An air slide carries its tool on a plate across the front, which also joins two piston rods to the moving saddle. Datum: plate's back z0, centre line x0, machine surface y0.
- Rods: plain, 6 mm, at x±19, y9, ending at z9.5. Each pushes with 113 N. They must be gripped at whatever depth they settle, and must not stand out in front.
- Saddle: M4 threads at x±16.25, y28.2, for M4x12 cap screws; 53 mm wide, top at y34.8.
- Tool: up to 1.8 kg, on four 6-32 threads in a 17 mm square centred on x0, y17.5, with 4 mm dowels at x±8.5, y17.5.
- A 13 mm stop pad strikes the back at x0, y9 with 620 N. At the outer stop, thrust and tool pull it off the saddle with 620 N.
- The plate slides over the machine surface without touching it; width up to 75 mm.
- 1,200 a year, indoors.

Gripping a plain rod at any depth calls for a clamp, not a thread. Each 6 mm hole is slit 1.3 mm wide out to the side, and an M4 screw from the lower edge closes it. At 1.5 N m that screw pulls about 1,900 N, which holds 370 N by friction, less the bending of the jaws, against 113 N.

The plate is milled from 6061-T6 flat bar, slit last and anodised. It is 10 mm thick, so the rods end 0.5 mm below the face and the clamp heads' 8.2 mm counterbores keep 0.9 mm on each side. As a beam between the rods it sees 11 MPa from the pad's blow, and 14 MPa at the M4 screws from the outer stop's.

The lower edge is at y2, clear of the machine. Above y20 the flanks lean in to the saddle's 53 mm. The tool threads go right through, so tool screws must reach no deeper than 10 mm.

The model, in build123d:

```python
"""Tool plate. Its back lies on z = 0."""

import math
from collections import namedtuple
from build123d import *

Thread = namedtuple("Thread", "d pitch drill")
INCH = 25.4
M4 = Thread(4, 0.7, 3.3)
UNC_6 = Thread(3.5, round(INCH / 32, 3), 2.8)  # No. 6-32 UNC, ASME B1.1
DRILL_POINT = 118
MOUTH = 0.2  # usual countersink at tapped holes; this plate's are drawn without
NICK = 0.1  # countersink at the tool plate's rod holes and at dowel holes
EDGE = 0.2  # broken edges
LEAD_IN = 0.3
REAM_STOCK, REAM_RUN_OUT = 0.2, 0.5
M4_CLEAR, M4_COUNTERBORE = 4.5, 8.2  # for ISO 4762 M4
DOWEL_D = 4  # H7, for ISO 8734 dowels
DOWEL_TABLE = 5
ROD_D = 6
BORE_X, AXIS_Y = 19, 9
BODY_H = 20
PATTERN = 17  # tooling pattern: tool plate, mounting face and saddle share it, so that slides bolt to each other
PLATE_W = 65
PLATE_T = 10
PLATE_BOTTOM, PLATE_TOP, PLATE_TOP_W = 2, 34.2, 53
FLANK_ANGLE, FLANK_BLEND, SHOULDER_R, PLATE_CORNER = 35, 10, 2, 0.5
FLANK_TOP = BODY_H + (PLATE_W - PLATE_TOP_W) / 2 / math.tan(math.radians(FLANK_ANGLE))
PATTERN_Y = AXIS_Y + PATTERN / 2
PLATE_SCREW_SPAN, PLATE_SCREW_Y, PLATE_SCREW_SINK = 32.5, 28.2, 6
SLIT_W = 1.3
CLAMP_SPAN, CLAMP_SINK = 52.5, 4.2
CLAMP_TAPPED, CLAMP_DRILLED = 17.5, 19  # from the lower edge
SIDES = (-1, 1)
FRONT = (0, 0, 1)
REAR = (0, 0, -1)
BASE = (0, -1, 0)
UP, DOWN = (Align.CENTER, Align.CENTER, Align.MIN), (Align.CENTER, Align.CENTER, Align.MAX)
BORES = [(s * BORE_X, AXIS_Y) for s in SIDES]
PLATE_SCREWS = [(s * PLATE_SCREW_SPAN / 2, PLATE_SCREW_Y) for s in SIDES]
PLATE_TAPS = [(s * PATTERN / 2, PATTERN_Y + t * PATTERN / 2) for t in SIDES for s in SIDES]
PLATE_DOWELS = [(s * PATTERN / 2, PATTERN_Y) for s in SIDES]


def facing(way, point):
    """A place at the point whose z axis looks out of the face."""
    return Plane(origin=point, z_dir=way).location


def on_face(way, points):
    return Locations(*[facing(way, point) for point in points])


def point_length(d):
    return d / 2 / math.tan(math.radians(DRILL_POINT / 2))


def pocket(d, depth, mouth=0.0):
    """A flat-bottomed hole at each current location, with a countersunk mouth."""
    Cylinder(d / 2, depth, align=DOWN, mode=Mode.SUBTRACT)
    if mouth:
        Cone(d / 2, d / 2 + mouth, mouth, align=DOWN, mode=Mode.SUBTRACT)


def drilled(d, depth, mouth=0.0):
    """A hole that ends in the drill's point; depth is that of its full diameter."""
    pocket(d, depth, mouth)
    with Locations((0, 0, -depth)):
        Cone(0, d / 2, point_length(d), align=DOWN, mode=Mode.SUBTRACT)


def tapped(thread, depth, drill_depth, mouth=MOUTH):
    drilled(thread.drill, drill_depth)
    pocket(thread.d, depth, mouth)


def dowel_hole(d, depth, through=None):
    """Reamed H7, in a pilot that goes through or is flat-drilled deep enough for the reamer's run-out."""
    pocket(d - REAM_STOCK, through or depth + REAM_RUN_OUT)
    pocket(d, depth, NICK)


def corners(sketch, *points):
    """The sketch's corners at these points and at their mirror images."""
    return sketch.vertices().filter_by(lambda v: any(math.hypot(abs(v.X) - x, v.Y - y) < 1e-4 for x, y in points))


def plate_outline():
    with BuildSketch(mode=Mode.PRIVATE) as outline:
        half = [(PLATE_W / 2, PLATE_BOTTOM), (PLATE_W / 2, BODY_H), (PLATE_TOP_W / 2, FLANK_TOP), (PLATE_TOP_W / 2, PLATE_TOP)]
        Polygon(*half, *[(-x, y) for x, y in reversed(half)], align=None)
        fillet(corners(outline, half[1]), SHOULDER_R)
        fillet(corners(outline, half[2]), FLANK_BLEND)
        fillet(corners(outline, half[0], half[3]), PLATE_CORNER)
    return outline.sketch


with BuildPart() as plate:
    extrude(plate_outline(), PLATE_T)
    chamfer(plate.edges().group_by(Axis.Z)[0] + plate.edges().group_by(Axis.Z)[-1], EDGE)
    with on_face(FRONT, [(x, y, PLATE_T) for x, y in BORES]):
        pocket(ROD_D, PLATE_T, NICK)
    with on_face(REAR, [(x, y, 0) for x, y in BORES]):
        pocket(ROD_D, LEAD_IN, LEAD_IN)
    with on_face(FRONT, [(x, y, PLATE_T) for x, y in PLATE_SCREWS]):
        pocket(M4_CLEAR, PLATE_T)
        pocket(M4_COUNTERBORE, PLATE_SCREW_SINK)
    with on_face(FRONT, [(x, y, PLATE_T) for x, y in PLATE_TAPS]):
        pocket(UNC_6.d, PLATE_T)
    with on_face(FRONT, [(x, y, PLATE_T) for x, y in PLATE_DOWELS]):
        dowel_hole(DOWEL_D, DOWEL_TABLE, PLATE_T)

    # rod clamps
    with on_face(BASE, [(s * CLAMP_SPAN / 2, PLATE_BOTTOM, PLATE_T / 2) for s in SIDES]):
        tapped(M4, CLAMP_TAPPED, CLAMP_DRILLED, mouth=0)
        pocket(M4_CLEAR, AXIS_Y - PLATE_BOTTOM)
        pocket(M4_COUNTERBORE, CLAMP_SINK)
    with Locations(*[(s * (BORE_X + PLATE_W / 2) / 2, AXIS_Y, 0) for s in SIDES]):
        Box(PLATE_W / 2 - BORE_X, SLIT_W, PLATE_T, align=UP, mode=Mode.SUBTRACT)

result = plate.part
```
